Eighty of these a year clamp the leaf springs of a tow tractor to its drive axle, two on each spring. Each one straddles a spring 60 mm wide and rests in a half-round saddle of 31 mm radius, grooved for 16 mm rod, on top of the spring's pad. Down from the pad's top face, the stack is 76 mm of pad and leaves, 110 mm of axle and a 25 mm clamp plate with 17.5 mm holes at 78 mm centres. M16 lock nuts about 20 mm high go on below. At full pull the axle's torque asks 17 kN of each leg, with shocks on top, in road spray.

The saddle settles the crown: a half circle of 16 mm rod bent to a 39 mm centre-line radius, which puts the legs 78 mm apart and 1 mm clear of the spring on each side. Because the whole crown bears in the groove, tightening doesn't try to straighten it.

The stack is 211 mm high. The legs run 237 mm below the pad's top, so about 6 mm shows past the lock nut. Each end has 45 mm of thread, which starts inside the clamp plate and lets the nut follow if the stack is thinner or settles.

Each leg is tightened to 45 kN, well above the 17 kN the pull asks, so the joint stays shut. That is 45,000 / 157 = 287 MPa in the thread, about a third of the proof stress of class 10.9. I use 42CrMo4, threaded and bent while annealed, then hardened and tempered. Zinc flake protects it from the spray.

The model, in build123d:

```python
"""Rear U-bolt."""

from math import radians, tan
from build123d import *

SPRING_W = 60
LEAF_T = 10
REAR_LEAVES = 7
U_BOLT_D = 16
TOP_PLATE_T = 6
CLAMP_T = 25
U_BOLT_R = SPRING_W / 2 + U_BOLT_D / 2 + 1  # the crown is a half circle
PERCH_T = 12
BEAM = 80
REAR_BEAM = 110
CUT = Mode.SUBTRACT


def flank(y=0):
    """Sketch plane for a side view, (x, z); it extrudes to the left."""
    return Plane.XZ.offset(-y)


def rounded_line(points, radius):
    """Lines and arcs through points; radius(turn) is that of a corner which turns left (+) or right (-)."""
    points, edges = [Vector(*p) for p in points], []
    start = points[0]
    for a, b, c in zip(points, points[1:], points[2:]):
        u, v = (b - a).normalized(), (c - b).normalized()
        setback = radius(u.cross(v).Z) * tan(radians(u.get_angle(v)) / 2)
        if (b - u * setback - start).length > 0.001:
            edges.append(Edge.make_line(start, b - u * setback))
        edges.append(Edge.make_tangent_arc(b - u * setback, u, b + v * setback))
        start = b + v * setback
    return edges + [Edge.make_line(start, points[-1])]


SEAT_RISE = {BEAM: PERCH_T, REAR_BEAM: 0}  # the drive axle's seats are part of its case


def u_bolt_path(beam, leaves):
    tip = -leaves * LEAF_T - TOP_PLATE_T - SEAT_RISE[beam] - beam - CLAMP_T - 26
    return [(-U_BOLT_R, tip), (-U_BOLT_R, U_BOLT_R), (U_BOLT_R, U_BOLT_R), (U_BOLT_R, tip)]


path = u_bolt_path(REAR_BEAM, REAR_LEAVES)
radius = U_BOLT_R
d = U_BOLT_D
wall = 0

line = flank() * Wire(rounded_line(path, lambda turn: radius))
with BuildPart() as part:
    with BuildSketch(Plane(line @ 0, z_dir=line % 0)):
        Circle(d / 2)
        if wall:
            Circle(d / 2 - wall, mode=CUT)
    sweep(path=line)

result = part.part
```
